This ring joins our cryopump to the tool's gate valve. Take the sealing face as datum.

- Valve side: ANSI 10-inch, 406.4 mm across, twelve 25.4 mm holes on 362 mm, straddling the main axes. The valve's face is flat, so the pump carries the O-ring, 304.2 x 5.3 mm. The ring must stay put when the pump, stored inlet down, is lifted, turned over and offered up from below.
- Vessel side: a rolled shell, 290 mm outside and 286 mm inside, not quite round. Its end stands 4 mm behind the face.
- Inside: a cold shield 275 mm across comes to within 6 mm of the face and must not touch.

Vacuum pulls the joint shut with 7.5 kN. On warming, 20 kPa inside and the 40 kg pump pull it open with 1.9 kN. After months the O-ring sticks, and fitters need a way to part the joint without levers. The vacuum is 1e-9 mbar, with purge gas at 60 °C. We need 300 a year.

The O-ring has to seal and also hang on upside down, so its groove is a dovetail. The mouth is 4.9 mm wide, less than the 5.3 mm cord, and the floor is 8 mm. At 4 mm deep it squeezes the cord by 1.3 / 5.3 = 25%.

Stainless 304 welds to the vessel and can be electropolished for 1e-9 mbar. The ring is cut from plate and turned, then drilled.

The bore is 286 mm, flush with the shell and 5.5 mm clear of the shield. Behind it a 290.6 mm socket, 8 mm deep, locates the shell for welding; the 0.6 mm of play accepts rolled sheet.

The flange is 12 mm thick, which leaves 8 mm behind the groove. The opening load is only 1.9 kN / 12 = 160 N per bolt, and each further millimetre would add nearly 0.5 kg to a pump that two people lift.

Four M8 threads on the bolt circle, midway between bolt holes, take jacking screws that press on solid metal of the valve.

The model, in build123d:

```python
"""Inlet flange."""

from math import cos, radians, sin
from build123d import *

def polar(r, *angles):
    return [(r * cos(radians(a)), r * sin(radians(a))) for a in angles]


def bolt_circle(d, count, start=0):
    return polar(d / 2, *[start + 360 * k / count for k in range(count)])


EDGE = 0.4
ROLLED_PLAY = 0.6
INLET_D, INLET_T, INLET_PCD, INLET_HOLE = 406.4, 12, 362, 25.4
INLET_HOLES, JACK_HOLES = bolt_circle(INLET_PCD, 12, 15), bolt_circle(INLET_PCD, 4)
INLET_RING, INLET_CORD, INLET_GROOVE_W, INLET_GROOVE_H = 304.2, 5.3, 4.9, 4  # AS568-381
DOVETAIL = [(INLET_GROOVE_W, 0), (8, INLET_GROOVE_H - 0.5), (8, INLET_GROOVE_H)]  # (width, depth); it keeps the ring in
INLET_GROOVE = [(INLET_RING + INLET_CORD + side * width, z) for side in (1, -1) for width, z in DOVETAIL[::side]]
SHELL_D = 290
WALL = 2
WELD_STEP = 4
CENTRE = [(0, 0)]


def disc(d, z0, z1, at=CENTRE, mode=Mode.ADD):
    with Locations(*[(x, y, (z0 + z1) / 2) for x, y in at]):
        Cylinder(d / 2, abs(z1 - z0), mode=mode)


def bore(d, z0, z1, at=CENTRE):
    disc(d, z0, z1, at, Mode.SUBTRACT)


def revolved(*outline, mode=Mode.ADD):
    """An outline of (diameter, z) turned about z."""
    with BuildSketch(Plane.XZ) as half:
        Polygon(*[(d / 2, z) for d, z in outline], align=None)
    revolve(half.sketch, Axis.Z, mode=mode)


def rim(d, *heights):
    return [e for e in edges().filter_by(GeomType.CIRCLE)
            if abs(2 * e.radius - d) < 0.001 and any((e.arc_center - Vector(0, 0, z)).length < 0.001 for z in heights)]


with BuildPart() as flange:
    disc(INLET_D, 0, INLET_T)
    chamfer(rim(INLET_D, 0, INLET_T), EDGE)
    bore(SHELL_D - 2 * WALL, 0, INLET_T)
    bore(SHELL_D + ROLLED_PLAY, WELD_STEP, INLET_T)
    revolved(*INLET_GROOVE, mode=Mode.SUBTRACT)
    bore(INLET_HOLE, 0, INLET_T, INLET_HOLES)
    bore(8, 0, INLET_T, JACK_HOLES)

result = flange.part
```
